- Job: an upright wall inside the welded steel box that carries a robot arm. Each box has four alike: two close opposite sides, and two stand inside, 600 mm apart.
- Below is a 15.88 mm floor plate and above a 24 mm top plate, with 460.1 mm between their faces. The floor plate is a frame, open over 960 × 1,040 mm in the middle, so the inner pair rest on it by only 34 mm at each end.
- At each end stands an upright end plate; their inner faces are 1,027.3 mm apart. All these plates are mild steel.
- Load: the arm's 19,600 N m tipping moment can fall on the inner pair alone, which makes 33 kN on one wall. Its share of the weight adds 6 kN.
- The load reverses as the arm swings. The plant is dusty and gets washed down.
- 800 a year.

The wall has to carry 39 kN straight down without buckling, and weld easily to mild steel plates. I make it a plain rectangle of S235, 1,027.3 × 460.1 mm, laser cut from 6.35 mm sheet.

The section is 1,027 × 6.35 = 6,520 mm², so the stress is 6 MPa. Buckling is the real test. Taken as a wide strip hinged at top and bottom, the plate buckles at about 36 MPa, six times the load. That holds for the outer pair, which stand on the floor along their whole length.

An inner wall spans the opening in the floor. On its two 34 mm feet alone the stress would be 39,000 / (2 × 33.65 × 6.35) = 91 MPa, far above those 36 MPa. So both its upright edges must be welded to the end plates over their full height. With a 3 mm throat, each seam then bears 19,500 / (460 × 3) = 14 MPa. Held at the top and both ends, with its lower edge free and the pressure fading from 6 MPa at the top to nothing there, the wall buckles at about 30 MPa, five times the load.

It fills the gap between the neighbouring plates, so its square edges butt against them, and it is welded to the floor and the top, and the inner pair to the end plates too. There are no holes or bends, which lets one blank serve in all four places. Paint follows after welding, when the seams can be covered too.

The part in FreeCAD (millimetres):

```python
"""Pedestal wall, drawn lying flat: y runs up the wall from its lower edge, and z through its thickness."""

import FreeCAD as App
import Part
from FreeCAD import Vector

PEDESTAL_H = 500
PEDESTAL = (1040, 1120)
TOP_T = 24
WALL_T = 6.35
FLOOR_T = 15.88
PEDESTAL_WALL_H = PEDESTAL_H - TOP_T - FLOOR_T

width = PEDESTAL[0] - 2 * WALL_T
wall = Part.makeBox(width, PEDESTAL_WALL_H, WALL_T, Vector(-width / 2, 0, 0))

result = wall
Part.show(result)
```
